Air at up to 10.3 bar, or vacuum, must not leak past a plastic tube of 3.97 ±0.1 mm pushed by hand through this seal. It lies in a round pocket, 6.70 mm across at the floor and 6.76 mm at the far end, 2.7 mm away. The floor has a 4.8 mm opening, through which the pressure comes; the far end is closed by a ring with a 4.2 mm bore, through which the tube enters. Pushing the tube in may take 25 N in all, of which other parts use about 3 N. The seal is greased once, works at 0 to 60 °C, and may meet water and ethanol; 900,000 are needed a year.

NBR suits air at these temperatures, and compression moulding gives a small ring with no gate mark. A lip packing is chosen over an O-ring because it is longer than it is thick, and so resists rolling as the tube slides. Its groove does little to lower the push, for it ends 0.3 mm short of the band that the tube squeezes, which is solid rubber.

- **Squeeze:** the band between bead (7.1 mm) and lip (3.6 mm) is 1.75 mm thick. A 3.97 mm tube leaves 1.38 mm, so it is squeezed 21%, or 18 to 24% over the tube's tolerance. This also seals under vacuum, without help from pressure.
- **Groove:** it opens toward the floor, so air spreads lip and bead.
- **Skirt:** it reaches 0.5 mm beyond the lip and meets the floor first, which leaves the lip free.
- **Length:** 2.4 mm leaves 0.3 mm of end play. The rubber fills about 80% of the space around the tube.

The mould parts at the heel's outer edge, off both sealing lands. Friction needs a test on samples.

CAD program (CadQuery, mm):

```python
"""Seal. Drawn free. It lies in its pocket with end play and carries nothing but the air. The tube squeezes
the band between bead and lip by a fifth, and air in the groove spreads both."""

import cadquery as cq

SEAL_L, SEAL_OD, SEAL_ID, BAND_FROM, BAND_TO = 2.4, 7.1, 3.6, 1.1, 1.4
HEEL_OD, HEEL_ID, SKIRT_OD, SKIRT_ID = 6.5, 4.8, 6.4, 5.5
LIP_END, LIP_END_ID, LIP_END_OD = 0.5, 4.3, 4.8
GROOVE_ID, GROOVE_OD, GROOVE_DEPTH = 5, 5.4, 0.8


def half_section(*points):
    """The half section of a round piece, from (diameter, z) points."""
    return cq.Workplane("XZ").polyline([(d / 2, z) for d, z in points]).close()


seal = half_section(
    (SKIRT_ID, 0), (SKIRT_OD, 0),  # skirt
    (SEAL_OD, BAND_FROM), (SEAL_OD, BAND_TO),  # bead
    (HEEL_OD, SEAL_L), (HEEL_ID, SEAL_L),  # heel
    (SEAL_ID, BAND_TO), (SEAL_ID, BAND_FROM), (LIP_END_ID, LIP_END), (LIP_END_OD, LIP_END),  # lip
    (GROOVE_ID, GROOVE_DEPTH), (GROOVE_OD, GROOVE_DEPTH),  # groove
).revolve(360, (0, 0, 0), (0, 1, 0))

result = seal
```
